A guard hoop rises from the front of a carrier's bed, and this is its left upright. It stands on a frame tube 40 mm deep, its axis 477.5 mm from the bed's middle and its outer side level with the bed's, 500 mm out. At 439 mm above the frame its axis meets that of a sloping tube, which leans inward at 45 degrees and will take this piece's section. Two headboard rails, 30 mm square, butt against its inner side, and a board's latch with a handle 17 mm wide sits on its outer side. When the carrier stops downhill, a sliding load pushes forward on it with 1.5 kN, 165 mm above the frame. It is needed 300 times a year, for outdoor use.

The axis stands 22.5 mm inside the bed's edge, so the tube is 45 mm wide. From front to back I make it 30 mm, level with the headboard's rails, so one flat skin can lie across them all. It also fits on the 40 mm frame tube with room for a weld, and gives the 17 mm handle a face to close on.

Box tube in S235 with a 1.5 mm wall is enough. The sliding load bends the foot with 1,500 × 0.165 = 248 N m. At about 2.1 cm³ that is 118 MPa, half the yield, before the headboard helps.

The foot is sawn square. The top is mitred at 22.5 degrees, half of the hoop's 45 degree turn, so both tubes show the same cut face and their walls meet all round. The length on the axis is 438.7 mm, with the shorter side facing inward.

CAD program (FreeCAD, mm):

```python
"""Left hoop post. Its foot stands on the frame at z = 0, its axis is the z axis, and +x points inward, to the bed's middle."""

import math
import FreeCAD as App
import Part
from FreeCAD import Vector

EDGE_TUBE = (40, 40, 1.5, 3)
HOOP_TUBE = (45, 30, 1.5, 3)
BED_Z = 450
DECK_Z = BED_Z + EDGE_TUBE[1]
HOOP_TOP, HOOP_CORNER = 1043, 105
HOOP_Z = HOOP_TOP - HOOP_TUBE[0] / 2
HOOP_CUT = HOOP_CORNER - HOOP_TUBE[0] / 2 * (1 - math.tan(math.radians(22.5)))
HOOP_POST_L = HOOP_Z - HOOP_CUT - DECK_Z


def rounded_bar(w, h, corner, length):
    """A bar that stands on z = 0, centred on the z axis, with its long edges rounded."""
    bar = Part.makeBox(w, h, length, Vector(-w / 2, -h / 2, 0))
    return bar.makeFillet(corner, [e for e in bar.Edges if e.BoundBox.ZLength > length / 2])


w, h, wall, corner = HOOP_TUBE
length = HOOP_POST_L
end = w * math.tan(math.radians(22.5))

tube = rounded_bar(w, h, corner, length + w)
tube = tube.cut(rounded_bar(w - 2 * wall, h - 2 * wall, corner - wall, length + w))

# the saw cut
waste = Part.Face(Part.makePolygon([
    Vector(-w, -h, length + end),
    Vector(w, -h, length - end),
    Vector(w, -h, length + 2 * w),
    Vector(-w, -h, length + 2 * w),
    Vector(-w, -h, length + end),
])).extrude(Vector(0, 2 * h, 0))

result = tube.cut(waste)
Part.show(result)
```
